A robot's curved door turns through 100 degrees about an upright axis. This part joins the door leaf to its hub and gear. Angles count from the shut door's middle.
- Hub on top: 58 mm flange, four M4 screws at radius 23.5. The part also retains a bearing's 28 mm outer ring, while a fixed 16 mm shoulder passes through the middle.
- Leaf on top: four 3.5 mm tapping screws at radius 140, at ±13 and ±38 degrees. It weighs 0.55 kg, centred 170 mm out.
- Gear sector below: 2.9 mm tapping screws at radius 130, at 120, 158 and 196 degrees; a magnet at radius 98.
- Drive torque up to 3 N m.
- A washer on the drive pinion reaches in to radius 160 at this level.
- Guests' fingers may come near; nothing may shear them.
- 3,000 a year.

An arm to the leaf and another to the gear would carry the load, but moving arms pass fixed parts like scissors. I use a whole disc instead. It has no spokes, and it lies as a lid over the gear's web.

It is laser cut from 4 mm 5052 aluminium sheet, with no bends and no threads. The radius of 147 mm puts the edge 7 mm beyond the centres of the leaf's screws and stays 13 mm clear of the pinion's washer.

The leaf tilts the disc with 0.55 × 9.81 × 0.17 = 0.9 N m. At the edge of the hub's flange, a strip 58 mm wide has 155 mm³, so the stress is only 6 MPa. The thickness is there for stiffness.

The centre hole is 24 mm. It clears the fixed 16 mm shoulder but overlaps the bearing's outer ring by 2 mm all round, so the disc keeps the bearing in.

CAD program (CadQuery, mm):

```python
"""Door carrier. A whole disc: stiff, a lid over the gear's web, and with no spoke to shear a finger."""

from math import cos, radians, sin
import cadquery as cq

SECTOR_SCREW_R = 130
SECTOR_SCREW_ANGLES = (120, 158, 196)
CARRIER_T = 4
CARRIER_R = 147
DOOR_SCREW_R = 140
DOOR_SCREW_ANGLES = (-38, -13, 13, 38)
HUB_SCREW_R = 23.5
HUB_LIP = (24, 2)


def polar(r, angle):
    """A place in plan; angles count from the door's middle toward +x."""
    return r * sin(radians(angle)), -r * cos(radians(angle))


def plate(outline, thickness, holes):
    """A flat plate with plain holes as (diameter, places)."""
    flat = outline.extrude(thickness)
    for d, places in holes:
        flat = flat.cut(cq.Workplane("XY").pushPoints(places).circle(d / 2).extrude(thickness))
    return flat


HUB_SCREWS = [polar(HUB_SCREW_R, a) for a in range(45, 360, 90)]
LEAF_SCREWS = [polar(DOOR_SCREW_R, a) for a in DOOR_SCREW_ANGLES]
SECTOR_SCREWS = [polar(SECTOR_SCREW_R, a) for a in SECTOR_SCREW_ANGLES]

outline = cq.Workplane("XY").circle(CARRIER_R)

result = plate(outline, CARRIER_T, [(HUB_LIP[0], [(0, 0)]), (4.5, HUB_SCREWS), (3.9, LEAF_SCREWS), (3.2, SECTOR_SCREWS)])
```
